The claw of a robot arm rolls endlessly about its own axis. This part holds the roll bearings and joins them to the arm's wrist. Datum: roll axis, and the underside of the roll gearmotor, from which depths count.

- Gearmotor above: four M4 screws on a rectangle 50 mm across by 42 mm fore and aft.
- A 20 mm spindle runs in two 42 × 12 mm ball bearings with a 6 mm spacer between their inner rings, secured by a nut 32 mm across and 6 mm high. The claw's flange turns at 40 mm depth.
- Two wrist plates, 30 mm apart, end 34 mm behind the axis. Their M8 holes lie 61 mm behind at 27 mm depth, and 46 mm behind at 11 mm depth.
- A towing eye bolts on 32 mm ahead, by two M8 screws 46 mm apart at 18 mm depth.
- The claw weighs about 4 kg, centred at 110 mm depth, and holds 15 kg at 199 mm depth, at any angle.
- Outdoors; 25 a year.

I mill this from a 6061 block. At 25 a year a casting would need a pattern, and its bearing seats would still have to be bored.

In plan it is a T: a 30 mm wide tongue that fits between the wrist plates, and a head 64 mm wide round the bearings. It is 38 mm high, so the claw's flange turns 2 mm below it.

Both seats are 41.98 mm, a light press fit, with a 6 mm shoulder between them bored to 37 mm. The lower seat is 12 mm deep. The upper is 20 mm, which sinks the nut below the gearmotor. The bearings' centres are then 18 mm apart. With the claw level, its load of 147 N acts 167 mm beyond the lower one and its own 39 N acts 78 mm beyond, so the upper carries (147 × 167 + 39 × 78) / 18 = 1.5 kN and the lower 1.7 kN, within such a bearing's static rating.

Through-holes in the tongue take the plates' bolts, and the eye's M8 threads are 19 mm deep. Powder coating protects the outside. The seats, the threads and the faces that meet the plates, the gearmotor and the eye are masked, as a coat of 0.1 mm would make the tongue 30.2 mm wide.

The part in build123d (millimetres):

```python
"""Wrist housing. y points ahead and z up; the roll axis stands at y = 58, and the gearmotor's underside lies at z = -52."""

from math import acos, sin, tan
from build123d import *

LUG_GAP = 30
ROLL_Y = 58
WRIST_HALF = 32
HOUSING_TOP = -52
HOUSING_FOOT = -90
ROLL_BEARING, ROLL_SEAT, ROLL_UPPER = (20, 42, 12, 27), 41.98, -72  # 6004 in N7 seats
ROLL_SCREW = 25
ROLL_BORE = 37
WRIST_BOLTS = [(-3, -79), (12, -63)]
EYE_SCREWS = [(-23, -70), (23, -70)]


def at_x(x):
    """Sketch plane (y, z), facing right."""
    return Plane.YZ.offset(x)


def at_y(y):
    """Sketch plane (x, z), facing the rear."""
    return Plane.XZ.offset(-y)


def at_z(z):
    return Plane.XY.offset(z)


def grid(w, h, centre=(0, 0)):
    return [(centre[0] + a * w / 2, centre[1] + b * h / 2) for a in (-1, 1) for b in (-1, 1)]


def rounded_path(corners, radii, closed):
    """Lines through the corners, with an arc at each corner that has a radius."""
    spans = []
    for k, (p, r) in enumerate(zip(corners, radii)):
        if not r:
            spans.append((p, None, p))
            continue
        a, b = (corners[k - 1] - p).normalized(), (corners[(k + 1) % len(corners)] - p).normalized()
        half = acos(a.dot(b)) / 2
        spans.append((p + a * (r / tan(half)), p + (a + b).normalized() * (r / sin(half) - r), p + b * (r / tan(half))))
    edges = []
    for k, (start, middle, end) in enumerate(spans):
        if middle is not None:
            edges.append(Edge.make_three_point_arc(start, middle, end))
        onward = spans[(k + 1) % len(spans)][0]
        if (closed or k + 1 < len(spans)) and (onward - end).length > 1e-6:
            edges.append(Edge.make_line(end, onward))
    return Wire(edges)


def outline(points):
    """A sketch from corners (a, b) or (a, b, radius)."""
    return Face(rounded_path([Vector(*p[:2]) for p in points], [p[2] if len(p) > 2 else 0 for p in points], True))


def pad(plane, points, depth, mode=Mode.ADD):
    return extrude(plane * outline(points), depth, dir=plane.z_dir, mode=mode)


def bosses(plane, d, height, spots=((0, 0),), mode=Mode.ADD):
    extrude([plane * (Pos(*s) * Face(Wire.make_circle(d / 2))) for s in spots], height, dir=plane.z_dir, mode=mode)


def holes(plane, d, depth, spots=((0, 0),)):
    bosses(plane, d, -depth, spots, Mode.SUBTRACT)


def roll_screws():
    return grid(2 * ROLL_SCREW, 2 * ROLL_SCREW - 8, (0, ROLL_Y))


rear, front, tongue, height = ROLL_Y - WRIST_HALF, ROLL_Y + WRIST_HALF, LUG_GAP / 2, HOUSING_TOP - HOUSING_FOOT
half = [(tongue, -14, 2), (tongue, rear + 4, 5.5), (WRIST_HALF, rear + 4, 3), (WRIST_HALF, front, 2)]
top, axis = at_z(HOUSING_TOP), [(0, ROLL_Y)]
with BuildPart() as p:
    pad(at_z(HOUSING_FOOT), half + [(-x, y, r) for x, y, r in half[::-1]], height)
    holes(top, ROLL_BORE, height, axis)
    holes(top, ROLL_SEAT, HOUSING_TOP - ROLL_UPPER, axis)
    holes(at_z(HOUSING_FOOT + ROLL_BEARING[2]), ROLL_SEAT, ROLL_BEARING[2], axis)
    holes(top, 4, 11, roll_screws())
    holes(at_x(tongue), 8.5, 2 * tongue, WRIST_BOLTS)
    holes(at_y(front - 19), 8, 19, EYE_SCREWS)

result = p.part
```
